- Weatherproof body of a tilting camera on a robot's mast, IP54.
- Datum: tilt axis, mid-width; x along the view, z up.
- Camera: 32 mm wide, x = −48 to 18, z = −25 to 20. A 28 mm lens barrel, centred on the x axis, reaches x = 35. Two M3 threads in its underside, at x = −35 and 5.
- Window: glass, 36 × 2 mm, glued in. A ring in front of it has four M3 holes on a 44 mm circle.
- Top: closed by a flat sunshade with M3 holes at x = −55.5 and 37.5, y = ±25.5.
- Pivots: two 8 mm steel stubs, pressed in 6 mm deep, one each side. The cable enters through one.
- Yoke: arms 64 mm apart; its base is 70 mm below the axis. Tilt is 45° down to 90° up.
- 100 a year.

A tight body with pivots, window and lid all true to one axis is easiest as one block of 6061-T6, milled hollow from above. There is then only one large joint to seal, under the sunshade. Six small screw holes also run through into the body, and IP54 needs them sealed: the ring's four with threadlocker, and the camera's two with sealant under the screw heads.

The outside is 102 × 60 × 56 mm. At 60 mm wide it leaves 2 mm to each yoke arm. The rear lower edge swings at √(60² + 29²) = 66.6 mm, 3.4 mm clear of the yoke's base when the camera looks up.

The side walls are 6 mm, the full depth of the pressed stubs. The floor is 4 mm, enough to sink the heads of the camera's M3 screws. The pocket's 10.5 mm corners suit a long cutter, and they leave metal for the sunshade's threads.

The front is 6 mm thick. A 37 mm recess, 3 mm deep, seats the glass, with a 30 mm opening behind it, and the ring's four M3 threads surround it.

CAD program (OpenSCAD, mm):

```openscad
// Camera housing.

$fn = 96;

STUB_D = 8;
HEAD_SPAN = [-60, 42];
HEAD_HALF = 30;
HEAD_LOW = -29;
HEAD_HIGH = 27;
HEAD_WALL = 6;
WINDOW_D = 36;
BEZEL_PCD = 44;
SCREW_D = 3;
PITCH = 0.5;  // ISO 261
CLEAR = 3.4;  // ISO 273
LEAD_IN = 0.4;
eps = 0.01;

module rect(across, along, r) {
    translate([across[0], along[0]])
        offset(r = r) offset(delta = -r)
            square([across[1] - across[0], along[1] - along[0]]);
}

// A hole that enters at the origin and runs along +z; mouth: across a 90 degree countersink.
module hole(d, depth, mouth = 0) {
    if (mouth > d)
        rotate_extrude()
            polygon([
                [0, -eps],
                [mouth / 2 + eps, -eps],
                [d / 2, (mouth - d) / 2],
                [d / 2, depth],
                [0, depth]
            ]);
    else
        translate([0, 0, -eps])
            cylinder(d = d, h = depth + eps);
}

// The core runs two pitches deeper than the thread.
module tapped_blind(m, pitch, depth) {
    hole(m, depth);
    hole(m - pitch, depth + 2 * pitch);
}

module reamed(d, depth) {
    hole(d, depth, mouth = d + 2 * LEAD_IN);
}

difference() {
    translate([0, 0, HEAD_LOW])
        linear_extrude(HEAD_HIGH - HEAD_LOW)
            rect(HEAD_SPAN, [-HEAD_HALF, HEAD_HALF], 3);

    translate([0, 0, HEAD_LOW + 4])
        linear_extrude(HEAD_HIGH - HEAD_LOW - 4 + eps)
            rect([HEAD_SPAN[0] + 5, HEAD_SPAN[1] - HEAD_WALL],
                 [-HEAD_HALF + HEAD_WALL, HEAD_HALF - HEAD_WALL], 10.5);

    // Window and its seat
    translate([HEAD_SPAN[1], 0, 0]) rotate([0, -90, 0]) {
        hole(WINDOW_D - 6, HEAD_WALL + 1);
        hole(WINDOW_D + 1, 3);
    }

    // Stub bores
    for (hand = [-1, 1])
        translate([0, hand * HEAD_HALF, 0])
            rotate([hand * 90, 0, 0])
                reamed(STUB_D, HEAD_WALL + eps);

    // Countersunk screws in the floor
    for (x = [-35, 5])
        translate([x, 0, HEAD_LOW])
            hole(CLEAR, 4 + eps, mouth = 2.24 * SCREW_D);  // ISO 10642

    // Hood screws
    for (x = [HEAD_SPAN[0] + 4.5, HEAD_SPAN[1] - 4.5], y = [-1, 1] * (HEAD_HALF - 4.5))
        translate([x, y, HEAD_HIGH])
            rotate([180, 0, 0])
                tapped_blind(SCREW_D, PITCH, 8);

    // Bezel screws
    for (a = [45:90:315])
        translate([HEAD_SPAN[1], BEZEL_PCD / 2 * cos(a), BEZEL_PCD / 2 * sin(a)])
            rotate([0, -90, 0])
                hole(SCREW_D, HEAD_WALL + 1);
}
```
